Under each fork of a pallet stacker, a two-roller bogie rocks ±6° on one cross pin and carries up to 8 kN over warehouse floors. The pin passes through two fixed cheeks, welded on and painted, 12 mm thick with 20 mm bores and outer faces 124 mm apart, and between them through the 20 mm bores of two 8 mm links whose middles lie 45 mm either side of the centre. A fork with a cable inside it passes close by, so nothing may stand more than 12 mm proud of either cheek; it must come out for roller changes, and 600 are needed a year.

Each link hands 4 kN to the cheek beside it, 11 mm away. That bends the pin with 44 N m, or 56 MPa on a 20 mm section, so strength is not the question. Wear is: the links rock on the pin at 4,000 / (20 × 8) = 25 MPa. I take 42CrMo4, zinc-plated against wet floors. The zinc soon rubs off under the links, and dry steel wears fast at that pressure, so the pin goes in greased and is greased again at each roller change.

The shank is 19.96 mm, an easy push fit in the bores if they are clean and in line. Paint or a cheek welded slightly askew would use up that 0.04 mm, so the cheeks must be welded on with smaller holes, and both reamed through together to 20 mm after painting. A 30 mm head, only 4 thick, stops it on one side. On the other, a groove 19 mm in diameter begins 126.2 mm from the head and takes a standard 1.2 mm circlip, which leaves the pin 2.3 mm of end play. The far end stands 7 mm proud of the cheek, within the 12.

That much end play is there because welded cheeks can come out 1 or 2 mm too wide. With the groove 2 mm nearer the head, the play would be only 0.3 mm. Over cheeks 2 mm too wide the circlip would then miss its groove by 1.7 mm, and nothing would hold the pin. Here it still goes in, with 0.3 mm to spare.

It is a plain turned part, 135 mm long, and one circlip frees it.

The part in OpenSCAD (millimetres):

```openscad
// Bogie pin.

$fn = 96;

ARM_W = 100;
AXLE_D = 20;
CHEEK_T = 12;
CIRCLIP = [19, 1.2];  // DIN 471: groove, thickness
WELD_SPREAD = 2;  // the welded cheeks can come out this much too wide
CHAMFER = 1;

// A pin with its head below z = 0 and a circlip groove beyond the grip.
module headed_pin(diameter, grip) {
    groove = CIRCLIP[0];
    thickness = CIRCLIP[1];
    head = diameter + min(10, 0.75 * diameter);
    shank = diameter - 0.04;
    start = grip + 0.2;
    end = grip + thickness + 0.3;
    top = end + 3.5;

    rotate_extrude()
        polygon([
            [0, -4],
            [head / 2 - CHAMFER, -4],
            [head / 2, -4 + CHAMFER],
            [head / 2, 0],
            [shank / 2, 0],
            [shank / 2, start],
            [groove / 2, start],
            [groove / 2, end],
            [shank / 2, end],
            [shank / 2, top - CHAMFER],
            [shank / 2 - CHAMFER, top],
            [0, top]
        ]);
}

headed_pin(AXLE_D, ARM_W + 2 * CHEEK_T + WELD_SPREAD);
```
